Please design the lower half of a telescopic boom's innermost section. Its upper half meets it at mid height, and together they form the box.

Datum: the boom's pivot, with the boom run in; s forward, h up. The section slides in one that is 104.5 mm wide inside, from h = -101.8 to -244.2. Leave 14 mm above and below for slides, and 6 mm at each side. The slides bear on the lower corners.

The floor begins at s = 90, where a wall for the return chain stands on it, and the section's mouth is at s = 2360. Two slides under the tail are held by M5 screws at s = 202 and 250, y = ±25.7.

The full box bends with 15 kN m, which puts this half in compression. Outdoor use, 150 a year.

The room left by the slides gives a box 92 mm wide and 114 high. I make this half a channel of 4.76 mm S355, 57 mm deep, laser cut and folded on the press brake. A closed box could not be folded in one piece, and this split puts the weld at mid height, where bending stress is lowest.

Both halves together have a modulus of about 56,500 mm3, so 15 kN m gives some 265 MPa. That is 1.3 under yield: the slides leave no room for a taller box.

The inner bend radius is 9 mm, which makes 13.8 outside. The slides are shaped to that corner and press beside the webs, not on the middle of the floor.

At the tail the webs run on past the floor, sloping up to s = -20 at the seam. Four tapped M5 holes take the slides' screws. No other hole weakens the floor.

CAD program (CadQuery, mm):

```python
"""Fourth lower half."""

import cadquery as cq

T5 = 4.76
TAILS, FLOORS, MOUTHS = (-510, -500, -390, -250, -140), (-400, -380, -230, -70, 90), (1760, 1940, 2110, 2250, 2360)  # where roof and floor begin, and the roof ends
LIPS = (1830, *MOUTHS[1:])  # where the floor ends
TAIL_CUT, FLOOR_CUT = 45, 110
WIDTHS = [180 - 22 * k for k in range(5)]
TOPS = [-40 - 19 * k for k in range(5)]
BOTTOMS = [-306 + 19 * k for k in range(5)]
MIDDLES = [(a + b) / 2 for a, b in zip(TOPS, BOTTOMS)]
BOOM_BEND = 9
SHOES = {"Load shoe": (108, 45, 30, (-22, 0, 22)), "Top shoe": (72, 34, 25, (-24, 24)), "Bottom shoe": (72, 34, 25, (-24, 24))}
SHOE_LEG = 4.7
SHOE_END = 5


def shoe_spots(piece, s, y):
    return [(s + along, side * (y - SHOES[piece][2])) for side in (-1, 1) for along in SHOES[piece][3]]


def trough(length, width, height, r):
    """A bar with its two lower long edges rounded, standing on z = 0."""
    return (
        cq.Workplane("XY")
        .box(length, width, height, centered=(False, True, False))
        .edges("|X and <Z")
        .fillet(r)
    )


k = 4

y, floor, bottom, middle = WIDTHS[k] / 2, FLOORS[k], BOTTOMS[k], MIDDLES[k]
start = max(TAILS[k] + TAIL_CUT, floor - FLOOR_CUT)
length, height = LIPS[k] - start, middle - bottom

# The folded channel
part = (
    trough(length, 2 * y, height, BOOM_BEND + T5)
    .cut(trough(length, 2 * (y - T5), height - T5, BOOM_BEND).translate((0, 0, T5)))
    .translate((start, 0, bottom))
)

# The sloping tail
tail = (
    cq.Workplane("XZ")
    .polyline([(start - 1, middle + 1), (start, middle), (floor, bottom + 20), (floor, bottom - 1), (start - 1, bottom - 1)])
    .close()
    .extrude(WIDTHS[k], both=True)
)
part = part.cut(tail)

# Holes for the bottom shoes
shoe_middle = floor + 95 + SHOE_END + SHOES["Bottom shoe"][0] / 2
holes = (
    cq.Workplane("XY", origin=(0, 0, bottom - 1))
    .pushPoints(shoe_spots("Bottom shoe", shoe_middle, y + SHOE_LEG))
    .circle(5 / 2)
    .extrude(T5 + 2)
)

result = part.cut(holes)
```
